The tank of our noodle cooker needs an overflow that sets its water level and lets starch foam run away. The cook pulls it out every night with bare hands, and a bottle brush must then go through it and on down the drain.

Take the tank's inside floor as zero. The water should stand at 173 mm. Below the floor is a round seat, bored 25.4 and 20 deep, ending on a step with a 20 mm bore. An O-ring of 2.5 mm cord sits in it, in a groove 29 in diameter. Above, the covers' collars hang down to 190. The water boils and is salty. 200 a year.

The level and the seat give the length: 173 mm above the floor plus 20 mm down to the step makes 193 mm. The rim is the weir, 17 mm below the collars.

Standard 304 tube of 25 × 1.5 suits the seat. It has 0.4 mm of clearance in the bore, and the O-ring is left (29 − 25) / 2 = 2 mm for its 2.5 mm cord, a squeeze of 20 %. That seals and holds the pipe upright, yet lets go to a hand pull, so no thread or clip is needed.

The bore is 22 mm and straight, wider than the 20 mm passage below, so a brush that fits the drain also fits the pipe. A strainer or cap would stop both foam and brush.

The tube is sawn, then both ends are faced and given a 0.5 mm outside chamfer. This keeps the O-ring from being cut, and the pipe can go in either end first. Facing alone would leave the bore's edges sharp, where the cook's bare fingers grip the rim, so both get a 0.3 mm chamfer too. Of the 1.5 mm wall, 1.5 − 0.5 − 0.3 = 0.7 mm stays flat to stand on the step.

CAD program (CadQuery, mm):

```python
"""Standpipe, with its lower end at z = 0, 20 below the tank's floor; TANK_FLOOR and WEIR_Z are heights above the kitchen floor. The scum runs over its rim. It pulls out by hand, and a bottle brush then passes straight through it and down the overflow."""

import cadquery as cq

TANK_FLOOR = 573
BRANCH_D = 25
PIPE_WALL = 1.5
WEIR_Z = 746
SPIGOT_SEAT = 20

STANDPIPE_LENGTH = WEIR_Z - TANK_FLOOR + SPIGOT_SEAT
STANDPIPE_CHAMFER = 0.5
BORE_CHAMFER = 0.3  # spares the cook's bare fingers

result = (
    cq.Workplane("XY")
    .circle(BRANCH_D / 2)
    .circle(BRANCH_D / 2 - PIPE_WALL)
    .extrude(STANDPIPE_LENGTH)
    .edges("%CIRCLE")
    .edges(cq.selectors.RadiusNthSelector(-1))
    .chamfer(STANDPIPE_CHAMFER)
    .edges("%CIRCLE")
    .edges(cq.selectors.RadiusNthSelector(0))
    .chamfer(BORE_CHAMFER)
)
```
